A horizontal beam behind a machine's rear wall carries a ball rail, on which a 5 kg arm travels 602 mm and reaches forward through a slot. The arm's weight twists the beam with 12 N m, and its tip, 463 mm in front of the beam's axis, should sink by less than 0.5 mm from this. Lengths are from the left support. The supports, at 0 and 707 mm, each hold the underside by two M4 screws 25 mm apart across the beam. On top, the rail has 11 M4 screws from 155 to 755 mm and M5 stop screws at 116.5 and 791.5 mm. Belt plates use pairs of M4 screws, 28 mm apart across the beam, at 73, 808 and 824 mm. An M3 home sensor screw sits at 770 mm on the rear face, 44 mm below the top. There is 60 mm of room front to back. Build 200 a year.

Twist matters more than bending here, so the section must be closed. I take 50.8 mm square 6061-T6 tube with 4.76 mm walls, 860 mm long. With the arm at mid-span each half carries 6 N m: 6,000 x 353 / (26,000 x 464,000) = 0.00018 rad, or 0.08 mm at the arm's tip. Bending adds under 0.02 mm. An open channel of the same size and wall would twist some 90 times as far, about 7 mm at the tip.

The wall also holds the threads. At 4.76 mm it gives an M4 screw nearly seven turns, so nothing has to be reached from inside the tube.

Sawing, drilling and tapping are all it needs; there is no welding to pull the rail's seat out of line. It is anodised against vapour from the slot.

The part in CadQuery (millimetres):

```python
"""X beam, in its place in the machine: x runs right from the machine's left side, y back from its front, z up from the bench.
The left support, from which the brief measures, is at x = 127."""

import cadquery as cq

T = 1.52
HEAVY = 3.04
BACK = 510
RIBS = (127, 330, 620, 834, 1135)
PITCH_X = 98
COLS = [150 + PITCH_X * i for i in range(7)]
AX = COLS[5]
X_RANGE = (-492, 110)
BEAM_LOW = 280
SLED_T, SLED_X, TUBE, X_RAIL_Y = 9.53, AX + 132, 50.8, 545
TUBE_TOP = BEAM_LOW - SLED_T - 28
X_IDLER = 200
SENSE = 1  # SENSE: gap from a home sensor to its flag
BLOCK_L, BUFFER_D = 61, 12
CHAIN_Z = 193.5
WALL = 4.76
BEAM_ENDS = (100, 960)


def both(middle, half):
    return middle - half, middle + half


def grid(xs, ys):
    return [(x, y) for x in xs for y in ys]


def rail_screws(first, pitch, count):
    """The rail (HGH15) comes with holes every 60 mm, and is cut so that the end stops stand clear of these."""
    return [(SLED_X + first + pitch * i, X_RAIL_Y) for i in range(count)]


RAIL_ENDS = (X_RANGE[0] - (BLOCK_L + BUFFER_D) / 2, X_RANGE[1] + (BLOCK_L + BUFFER_D) / 2)

STAND_TOPS = grid((RIBS[0], RIBS[3]), (BACK + T + 21, BACK + T + 46))
X_RAIL = rail_screws(-490, 60, 11)
X_BUFFERS = [(SLED_X + s, X_RAIL_Y) for s in RAIL_ENDS]
MOTOR_PLATE = grid((935, 951), both(X_RAIL_Y, 14))
IDLER_PLATE = grid((X_IDLER,), both(X_RAIL_Y, 14))
X_SENSOR = (SLED_X + X_RANGE[1] + 9 + 6, CHAIN_Z + SENSE + 4)

TOP = cq.Workplane("XY", origin=(0, 0, TUBE_TOP))
BOTTOM = cq.Workplane("XY", origin=(0, 0, TUBE_TOP - TUBE))
REAR_FACE = cq.Workplane("XZ", origin=(0, X_RAIL_Y + TUBE / 2, 0))

# square tube
beam = (
    cq.Workplane("YZ", origin=(BEAM_ENDS[0], X_RAIL_Y, TUBE_TOP - TUBE / 2))
    .rect(TUBE, TUBE)
    .rect(TUBE - 2 * WALL, TUBE - 2 * WALL)
    .extrude(BEAM_ENDS[1] - BEAM_ENDS[0])
)

# threads in the top wall: rail, motor plate and idler plate, then the buffers
beam = (
    beam.copyWorkplane(TOP)
    .pushPoints(X_RAIL + MOTOR_PLATE + IDLER_PLATE)
    .hole(4, 2 * WALL)
)
beam = beam.copyWorkplane(TOP).pushPoints(X_BUFFERS).hole(5, 2 * WALL)

# threads in the bottom wall for the stands
beam = beam.copyWorkplane(BOTTOM).pushPoints(STAND_TOPS).circle(4 / 2).cutBlind(2 * WALL)

# thread in the rear wall for the home sensor
beam = beam.copyWorkplane(REAR_FACE).pushPoints([X_SENSOR]).circle(3 / 2).cutBlind(2 * WALL)

result = beam
```
